At the nose of an off-road carrier, a light sign bar plugs in with two straight ends of 42 mm diameter. This part receives one of them, level and pointing forward, and must hold at least 50 mm of its length. It stands on a 4 mm steel nose plate that leans back by 18 degrees from upright toward its foot. Measured forward from the plate's outer face on the bar's axis, a lowered gate hangs 66 mm away, and the part must stay behind it. The bar puts about 25 N on each end, in rain and mud, and people handle the open end. 120 a year.

A 42 mm bar end needs a bore with easy play, even when muddy. Round tube of 50 mm with a 3 mm wall gives 44 mm, so no boring is needed; it is S235, to weld to the nose plate.

The foot is sawn at 18 degrees, so the tube stands level on the leaning plate with an even seam all round. On its axis it is 62.5 mm long, which keeps it 3.5 mm behind the lowered gate. The upper side is the shortest, and there the bore still holds 55 mm of the bar.

The front end is cut square. Tumbling takes the burrs off both ends before welding, since hands and bar meet the rim. The load is too small to set the wall.

The part in OpenSCAD (millimetres):

```openscad
// Nose tube. Origin on the nose plate's outer face, on the bar's axis; x points forward and y up.

$fn = 96;

NOSE_X = 942;
KNUCKLE_Z = 635;
LEAN = 18;
SOCKET_Z = 575;
SOCKET_X = 985;
SOCKET_D = 50;
SOCKET_ROOT = NOSE_X - (KNUCKLE_Z - SOCKET_Z) * tan(LEAN);
SOCKET_WALL = 3;

module tube() {
    translate([-SOCKET_D, 0, 0])
        rotate([90, 0, 90])
            linear_extrude(SOCKET_X - SOCKET_ROOT + SOCKET_D)
                difference() {
                    circle(d = SOCKET_D);
                    circle(r = SOCKET_D / 2 - SOCKET_WALL);
                }
}

difference() {
    tube();
    // Leaning cut along the nose plate's outer face
    rotate([0, 0, -LEAN])
        translate([-2 * SOCKET_D, -SOCKET_D, -SOCKET_D])
            cube(2 * SOCKET_D);
}
```
